Close the front of a robot's cabinet. Positions: x from the centre line, y forward from the robot's middle, z from the floor.

- Below, a load plate ends at y = 392, its top at z = 388.
- Above, the deck's front edge is at y = 374, its top at z = 717.
- Between them stands the frame. Its sole plate has its front edge at y = 392.5 and reaches up to z = 393; its crown plate has its front edge at y = 383, from z = 694 to 702.
- At both corners a frame post shows a face at 45°, with M6 nuts at x = ±284, y = 373, z = 478 and 628.
- The side panels wrap round these corners and use the same nuts. They leave a 1.5 mm gap in front of the post.
- A display housing stands at y = 398, up to z = 414.

The panel carries a stop button at x = 0, z = 634 (hole 22.3, collar 60) and a spare 22.3 place at z = 584. It bears no structural load, only a hand striking the button. It must come off for service with deck and arm in place. Indoor use; 100 a year.

The gap at the corners sets the thickness: 1.5 mm steel sheet, DC01, laser-cut, bent and powder coated. At 100 a year bends need no special tools.

The face stands at y = 396, 2 mm behind the display housing. Each side has a 50 mm wing bent back 45°. It lies between post and side panel, so one screw through a 6.6 mm hole clamps both, and no gap shows at the corner along the wing, from z = 395 to 689.5. Above it a slit about 3 mm wide stays open, and below it, down to z = 389, a gap about 16 mm wide.

The top leans back 45° from z = 693.5 to 713. That bend stiffens the upper edge near the button. The sheet's outer edge ends 2.5 mm in front of the deck, but its inner edge lies 1.5 × cos 45° = 1.1 mm further back and leaves 1.4 mm. A bend can be out by 0.5 mm: a top that ended at z = 714 would leave only 0.4 mm, and the panel might rub on the deck. The bottom edge stops at z = 389, 1 mm above the load plate; the wings end 6 mm higher.

The panel comes off with deck and arm in place, but only after both side panels, which cover its wings. It must then be lifted by more than 25 mm, to pass over the display housing.

The two control holes are 50 mm apart, which leaves the button's collar clear of the plug below. A notch 18 mm wide is cut in the top edge.

CAD program (OpenSCAD, mm):

```openscad
/* Front panel, drawn in its place on the robot. The front faces -y here, so the brief's y = 396 is y = -396. */

$fn = 96;

CORNER = 42;
SHEET = 1.5;
BUTTON_HOLE = 22.3;
CAB_W = 307;
CAB_L = 396;
CAB_Z = 389;
CAB_BREAK = 693.5;
CAB_TOP = 713;  // keeps the sheet's inner edge 1.4 in front of the deck
CAB_SCREW_Z = [478, 628];
STOP_Z = 634;
PLUG_Z = 584;
CLEAR_6 = 6.6;

CAB_INSET = CAB_TOP - CAB_BREAK;
half = CAB_W - CORNER - SHEET * sqrt(2);
y = -CAB_L;
wing = CORNER - 7;
notch = CAB_Z + 6;

BEND = 45;
radius = 2 * SHEET;  // outside of the bend; the inside radius is one thickness
setback = radius * tan(BEND / 2);
lap = 5;  // how far a bent flange runs into the wall
lip = CAB_INSET * sqrt(2);

module hole(d, depth, above = 1) {
    translate([0, 0, -depth]) cylinder(d = d, h = depth + above);
}

function arc(r, from, to, steps = 12) =
    [for (i = [0:steps]) let (a = from + (to - from) * i / steps)
        [-setback + r * cos(a), radius + r * sin(a)]];

// Section of a bent flange: the sharp outside corner is at the origin, the wall lies along -x.
module bent(length) {
    tip = length * [cos(BEND), sin(BEND)];
    polygon(concat(
        [[-lap, 0]],
        arc(radius, -90, BEND - 90),
        [tip, tip + SHEET * [-sin(BEND), cos(BEND)]],
        arc(radius - SHEET, BEND - 90, -90),
        [[-lap, SHEET]]
    ));
}

// The flat front with its foot, up to where the bends start.
module wall() {
    right = [
        [half - 14, CAB_Z],
        [half - 14, notch],
        [half - setback, notch],
        [half - setback, CAB_BREAK - setback]
    ];
    left = [for (i = [len(right) - 1:-1:0]) [-right[i][0], right[i][1]]];
    translate([0, y + SHEET, 0]) rotate([90, 0, 0])
        linear_extrude(SHEET) polygon(concat(right, left));
}

module side_wing() {
    translate([half, y, notch])
        linear_extrude(CAB_BREAK - 4 - notch) bent(wing * sqrt(2));
}

// Half the width of the top lip, at a distance s from its sharp corner.
function lip_half(s) = half - 1 - 8 * s / lip;

module top_lip() {
    translate([0, y, CAB_BREAK]) intersection() {
        rotate([0, -90, 0])
            linear_extrude(2 * half, center = true) bent(lip);
        rotate([BEND, 0, 0])
            linear_extrude(20, center = true) polygon([
                [-lip_half(setback), -10],
                [lip_half(setback), -10],
                [lip_half(setback), setback],
                [lip_half(lip + 1), lip + 1],
                [-lip_half(lip + 1), lip + 1],
                [-lip_half(setback), setback]
            ]);
    }
}

difference() {
    union() {
        wall();
        for (m = [0, 1]) mirror([m, 0, 0]) side_wing();
        top_lip();
    }

    // screws in the corners
    for (m = [0, 1], z = CAB_SCREW_Z)
        mirror([m, 0, 0])
            translate([CAB_W - CORNER / 2, -(CAB_L - CORNER / 2), z])
                rotate([0, 90, -45]) hole(CLEAR_6, 5);

    // stop button and plug
    for (z = [STOP_Z, PLUG_Z])
        translate([0, y, z]) rotate([90, 0, 0]) hole(BUTTON_HOLE, 3);

    // notch in the top lip
    translate([0, y + CAB_INSET, CAB_TOP]) rotate([45, 0, 0])
        translate([-9, -12, -3]) cube([18, 15, 4]);
}
```
